Please design the bed of a robot's linear axis, 1,580 mm long, 1,000 a year. Datum: bench z = 0, mid-plane y = 0, mid-length x = 0.

- Two guide rails, 15 mm wide and 1,560 long, at y = ±46, undersides at z = 12; M4 screws every 60 mm from x = -750. Their blocks are 34 wide, start at z = 16.3 and stand 110 apart along the rail.
- End blocks: M5 screws at (y, z) = (±71, 22.5) and (±46, 6), 5 mm dowels at (±30, 6).
- Two M8 x 1 switches in the +y side at x = ±742, z = 22.5, sensing the blocks from 1 mm.
- M6 button screws into the bench.
- The carriage passes over it, underside at z = 15 within |y| = 28, z = 40 to |y| = 68, z = 45 beyond.

Worst load: 420 N m of overturning, in any direction, through four blocks. Dry, indoors.

The section is constant over 1.58 m, so I extrude it in 6063-T6. An extrusion is not straight enough for guides, so their seats are milled in one set-up, each with a 2.5 mm high edge that sets the guide's line. Anodising follows.

Tipping across the rail, the load pulls 420 / 0.092 / 2 = 2.3 kN at a block; along it, 420 / 0.110 / 2 = 1.9 kN. With the arm aslant both act on one corner block, which is pulled by up to √(2.3² + 1.9²) = 3.0 kN. The floor is therefore 12 mm thick under the guides, which gives the M4 screws about 10 mm of thread; it thins to 8 mm in the middle.

The side walls stiffen the bed and end at z = 43, 2 mm under the carriage. Their lower part is 13 mm thick to hold the end threads and switches, the top 8 mm. Bench screws stand every 150 mm at y = ±59.3, in the strip between guide and wall, with heads low enough for the blocks to pass. Two grooves run along each side.

CAD program (build123d, mm):

```python
"""Rail body."""

import math
from typing import NamedTuple
from build123d import *

PITCH = {3: 0.5, 4: 0.7, 5: 0.8, 6: 1, 8: 1.25}  # ISO 261 coarse
CLEAR = {3: 3.4, 4: 4.5, 5: 5.5, 6: 6.6, 8: 9}  # ISO 273 medium
RAIL_LENGTH = 1580
RAIL_W, RAIL_FLOOR, RAIL_WALL, RAIL_SIDE, RAIL_GROOVES = 156, 8, 8, 43, (14, 31)
SCREW_Z = 36
SWITCH_X = 48
SWITCH_Z = 22.5
SWITCH_DEPTH = 14
BENCH_Y, BENCH_PITCH = 59.3, 150  # two rows of M6 button screws into the bench
GUIDE_Y = 46
GUIDE_Z = 12
GUIDE_W = 15
GUIDE_LENGTH = 1560
GUIDE_PITCH = 60
GUIDE_EDGE = 2.5
END_DOWEL = 5
END_DOWEL_Y = 30
END_DOWEL_DEPTH = 8


def outline(*corners):
    """A turned half section as (radius, z, radius of the arc that ends there), from corners (diameter, z) and (diameter, z, chamfer); a negative chamfer is a radius."""
    points, spots = [], [Vector(c[0] / 2, c[1]) for c in corners]
    for k, (corner, spot) in enumerate(zip(corners, spots)):
        if len(corner) == 2:
            points.append((spot.X, spot.Y, 0))
            continue
        back, on = (spots[k - 1] - spot).normalized(), (spots[(k + 1) % len(spots)] - spot).normalized()
        size = corner[2] if corner[2] > 0 else -corner[2] / math.tan(math.radians(back.get_angle(on)) / 2)
        start, end = spot + back * size, spot + on * size
        points += [(start.X, start.Y, 0), (end.X, end.Y, math.copysign(min(corner[2], 0), back.cross(on).Z))]
    return points


def half_section(points, plane=Plane.XZ):
    with BuildSketch(plane) as sketch:
        with BuildLine():
            for start, end in zip(points[-1:] + points, points):
                RadiusArc(start[:2], end[:2], end[2]) if end[2] else Line(start[:2], end[:2])
        make_face()
    return sketch.sketch


def turned(points):
    with BuildPart() as piece:
        revolve(half_section(points), Axis.Z)
    return piece.part


def frame(origin, z, x):
    return Plane(origin, x_dir=x, z_dir=z).location


def mirrored(half):
    """A section that is symmetric about its second axis, from its right half."""
    return half + [(-u, v) for u, v in reversed(half)]


class Holes(NamedTuple):
    """Like holes; each place has its z out of the mouth. kind: drilled, reamed or tapped go through; blind is tapped, dowel is reamed, pin is reamed down to the drill's point, flat is a counterbore."""
    what: str
    places: list
    d: float
    depth: float
    kind: str = "drilled"
    sink: float = 0
    fine: float = 0

    pitch = property(lambda h: h.fine or PITCH[h.d])
    drill = property(lambda h: round(h.d - h.pitch + 0.01, 1) if h.kind in ("tapped", "blind") else round(h.d - 0.2, 1) if h.kind in ("reamed", "dowel", "pin") else h.d)
    drill_depth = property(lambda h: h.depth + (3 * h.pitch if h.kind == "blind" else 1 if h.kind == "dowel" else 0))


def drills(*sets):
    """The room that sets of holes take."""
    rooms = []
    for h in sets:
        mouth = [(h.sink + 0.4, 0.2), (h.d, (h.d - h.sink) / 2)] if h.sink else [(h.d, 0.2)]
        end = [(h.drill, -h.depth), (h.drill, -h.drill_depth), (0, -h.drill_depth - 0.3 * h.drill)] if h.drill_depth > h.depth else [(0, -h.depth - 0.3 * h.drill * (h.kind == "pin"))]
        room = turned(outline((0, 0.2), *mouth, (h.d, -h.depth), *end))
        rooms += [place * room for place in h.places]
    return rooms


END_SCREWS = [(side * y, z) for side in (-1, 1) for y, z in ((RAIL_W / 2 - 7, 22.5), (GUIDE_Y, GUIDE_Z / 2))]
END_DOWELS = [(side * END_DOWEL_Y, GUIDE_Z / 2) for side in (-1, 1)]
GUIDE_SCREWS = list(range((GUIDE_PITCH - GUIDE_LENGTH) // 2, GUIDE_LENGTH // 2, GUIDE_PITCH))
SWITCH_SEATS = [frame((side * (RAIL_LENGTH / 2 - SWITCH_X), RAIL_W / 2, SWITCH_Z), (0, 1, 0), (side, 0, 0)) for side in (-1, 1)]


def rail_section(stock=0.0):
    """Each guide lies on a milled seat, against a milled edge."""
    side, edge, outer = RAIL_W / 2, GUIDE_Y - GUIDE_W / 2, GUIDE_Y + GUIDE_W / 2 + 0.5
    seat = [(outer, GUIDE_Z), (outer, GUIDE_Z + stock)] * bool(stock) + [(edge + stock, GUIDE_Z + stock), (edge + stock, GUIDE_Z + GUIDE_EDGE), (edge - 4, GUIDE_Z + GUIDE_EDGE), (edge - 4, GUIDE_Z)]
    return mirrored([(side, 0), *[(side - deep, z + dz) for z in RAIL_GROOVES for deep, dz in ((0, -2.5), (3, -2.5), (3, 2.5), (0, 2.5))], (side, RAIL_SIDE - 2), (side - 2, RAIL_SIDE),
                     (side - RAIL_WALL, RAIL_SIDE), (side - RAIL_WALL, 29), (side - 13, 27), (side - 13, GUIDE_Z), *seat, (GUIDE_Y - 22, GUIDE_Z), (GUIDE_Y - 26, RAIL_FLOOR)])


def along_rail(x, y=0.0, z=SCREW_Z, way=1):
    return frame((x, y, z), (way, 0, 0), (0, way, 0))


def rail_body_holes():
    return (Holes("guide screws", [Pos(x, side * GUIDE_Y, GUIDE_Z) for side in (-1, 1) for x in GUIDE_SCREWS], 4, GUIDE_Z, "tapped"),
            Holes("bench bolts", [Pos(x, side * BENCH_Y, GUIDE_Z) for side in (-1, 1) for x in range(GUIDE_SCREWS[0], GUIDE_LENGTH // 2, BENCH_PITCH)], CLEAR[6], GUIDE_Z),
            Holes("limit switches", SWITCH_SEATS, 8, SWITCH_DEPTH, "tapped", fine=1),
            Holes("end block screws", [along_rail(way * RAIL_LENGTH / 2, y, z, way) for way in (-1, 1) for y, z in END_SCREWS], 5, 13, "blind"),
            Holes("end block dowels", [along_rail(way * RAIL_LENGTH / 2, y, z, way) for way in (-1, 1) for y, z in END_DOWELS], END_DOWEL - 0.02, END_DOWEL_DEPTH, "pin"))


def profile(section, length, *holes):
    with BuildPart() as piece:
        with BuildSketch(Plane.YZ):
            Polygon(*section, align=None)
        extrude(amount=length / 2, both=True)
        add(drills(*holes), mode=Mode.SUBTRACT)
    return piece.part


result = profile(rail_section(), RAIL_LENGTH, *rail_body_holes())
```
